Small double-acting piston, to be screwed to the end of a rod. Datum: its front face, z rearward.

The cylinder bore is 32 mm, with end stops 14.3 mm apart for a stroke of 4.3 mm. Its front entry is 33 mm wide and narrows to 32 mm only 3.8 mm behind the front stop; the bore seal must stay behind that point. Air comes in at the outer edge of each end, and the piston must start at 3 bar. The rod is guided elsewhere, so this part need not guide anything.

The rod is 18 mm thick and comes through the front stop in a hole 19 mm wide at its mouth. The rod ends in a stub of 11.96 mm that reaches z = 4 and must seat there; its shoulder, flat out to 16.9 mm across, stays 0.1 mm clear of the front face and closes the front of the stub seal's groove. The joint needs a seal of 1.5 mm cord, the bore one of 2.5 mm cord. An M6 button-head screw, head 10.5 mm across and 3.3 mm high, holds the two together at 5 N m and must not touch the rear stop.

Pressure reaches 7 bar, which gives 563 N forward and 385 N rearward. The air is dry and unoiled. One per gripper, 300 a year.

The stops and stroke leave exactly 10 mm of thickness. From that I take 4 mm for the stub's seat and 3.5 mm to sink the screw head, which leaves a web of 2.5 mm.

The screw loads the web more than the air does. At 5 N m it clamps with about 5000/(0.2 × 6) = 4.2 kN, and the head bears on 52 mm², so 80 MPa. 6061 carries that, and hard anodising protects it. Nothing rubs on the metal: the rim is 31.6 mm, 0.2 mm clear all round, and only the O-ring touches the bore.

Rim, seal groove and rod seat are turned in one chucking, so they run true to each other. The stub seal sits in a groove at the mouth of the seat.

Both stop faces are only 22 mm across, with the rim set back 1.5 mm. Air reaches 424 mm² at once, and 3 bar starts the piston with 127 N.

CAD program (CadQuery, mm):

```python
"""Piston B."""

import math
import cadquery as cq

EDGE = 0.3
BORE = {"A": 50, "B": 32}
FREE = 0.4
PISTON_L, RIM_RELIEF = 10, 1.5
STOP_D = {"A": 40, "B": 22}  # the pistons' stop faces: narrow, so that 3 bar lifts them off
STUB_D = 12
STUB_L = 4
SLIDING = (2.5, 2.2, 3.3)
SMALL = (1.5, 1.2, 2)
PISTON_SEAL_Z = 5.5
CLEARANCE = {4: 4.5, 5: 5.5, 6: 6.6}
PISTON_SCREW = 6
PISTON_SINK_D = 11
PISTON_SINK = 3.5


def chamfered(corners):
    """A half section's points. A corner is (r, z), (r, z, chamfer) or (r, z, (across, along))."""
    points = []
    for i, (r, z, *size) in enumerate(corners):
        if not size:
            points.append((r, z))
            continue
        across, along = size[0] if isinstance(size[0], tuple) else (size[0], size[0])
        for r1, z1, *_ in (corners[i - 1], corners[(i + 1) % len(corners)]):
            points.append((r + math.copysign(across, r1 - r), z) if abs(z1 - z) < 1e-6 else (r, z + math.copysign(along, z1 - z)))
    return points


def half_section(corners):
    return cq.Workplane("XZ").polyline(chamfered(corners)).close()


def ring_groove(d0, d1, z, width):
    """The half section of a groove between two diameters, centred on z."""
    return half_section([(d0 / 2, z - width / 2), (d1 / 2, z - width / 2), (d1 / 2, z + width / 2), (d0 / 2, z + width / 2)])


def piston_groove(bore, z, ring):
    return ring_groove(bore - 2 * ring[1], bore, z, ring[2])


def piston_rim(pair, z):
    """The outside of a piston that begins at z: a stop face each side, and the rim relieved to let the air in."""
    stop, rim = STOP_D[pair] / 2, (BORE[pair] - FREE) / 2
    return [(stop, z, EDGE), (stop, z + RIM_RELIEF), (rim, z + RIM_RELIEF, EDGE), (rim, z + PISTON_L - RIM_RELIEF, EDGE), (stop, z + PISTON_L - RIM_RELIEF), (stop, z + PISTON_L, EDGE)]


PISTON_B_OUT = piston_rim("B", 0)
PISTON_B_IN = [(PISTON_SINK_D / 2, PISTON_L, EDGE), (PISTON_SINK_D / 2, PISTON_L - PISTON_SINK), (CLEARANCE[PISTON_SCREW] / 2, PISTON_L - PISTON_SINK), (CLEARANCE[PISTON_SCREW] / 2, STUB_L),
               (STUB_D / 2, STUB_L), (STUB_D / 2, SMALL[2], EDGE), (STUB_D / 2 + SMALL[1], SMALL[2]), (STUB_D / 2 + SMALL[1], 0, EDGE)]

piston = half_section(PISTON_B_OUT + PISTON_B_IN).revolve(360, (0, 0, 0), (0, 1, 0))
groove = piston_groove(BORE["B"], PISTON_SEAL_Z, SLIDING).revolve(360, (0, 0, 0), (0, 1, 0))

result = piston.cut(groove)
```
